A drip tray under a tank of 8% hydrogen peroxide must drain by itself. This part leads the liquid down from the tray's floor into a hose.

- The tray is 1 mm stainless steel 304. Its upper face is the datum; no puddle may stay round the outlet.
- Below it come a 16 mm hole in a plate, from 1 to 4 mm down, and a rubber grommet of 10 mm bore that ends 54 mm down.
- The hose is silicone, 6 mm bore and 10 mm outside. It starts 57 mm down, below the grommet, and needs 15 mm to grip, with a clamp round it.
- The likely leak is the feed pump's whole flow, 100 ml a minute.
- One in each robot, 150 a year. The joint to the tray must never weep.

Everything asked for is a straight tube, so it is sawn from stock and tumbled to free its ends of burrs. Stainless steel 304 stands the peroxide and can be TIG-welded to a tray of the same steel, which leaves no seal to age. Tray and spout are passivated together after welding.

An outside diameter of 7 mm stretches the 6 mm hose enough to seal under its clamp, and passes the 10 mm grommet freely. The wall is 1 mm, like the tray's sheet, so both melt evenly in the weld.

The length is 57 + 15 = 72 mm, with the upper end flush with the tray's floor, so that nothing dams the liquid. With the tube full, 72 mm of head drives about 0.8 litres a minute through the 5 mm bore, eight times the pump's leak.

CAD program (build123d, mm):

```python
"""Spout. It stands on z = 0 with its lower end; its upper end, at z = 72, lies flush with the tray's upper face, the brief's datum."""

from functools import cache
from build123d import *

PLATE_T = 3
BASE_TOP = 320
CAB_Z = 365
DECK_Z = BASE_TOP - PLATE_T
FLOOR_TOP = CAB_Z + PLATE_T
DRIP_T = 1
DRIP_TOP = FLOOR_TOP + DRIP_T
STEM_Z = DECK_Z - 5
SPOUT_D, SPOUT_WALL = 7, 1
BARB_L = 15
CUT = Mode.SUBTRACT


@cache
def ring(d, bore, t):
    with BuildPart() as part:
        with BuildSketch():
            Circle(d / 2)
            Circle(bore / 2, mode=CUT)
        extrude(amount=t)
    return part.part


SPOUT_L = DRIP_TOP - STEM_Z + BARB_L

result = ring(SPOUT_D, SPOUT_D - 2 * SPOUT_WALL, SPOUT_L)
```
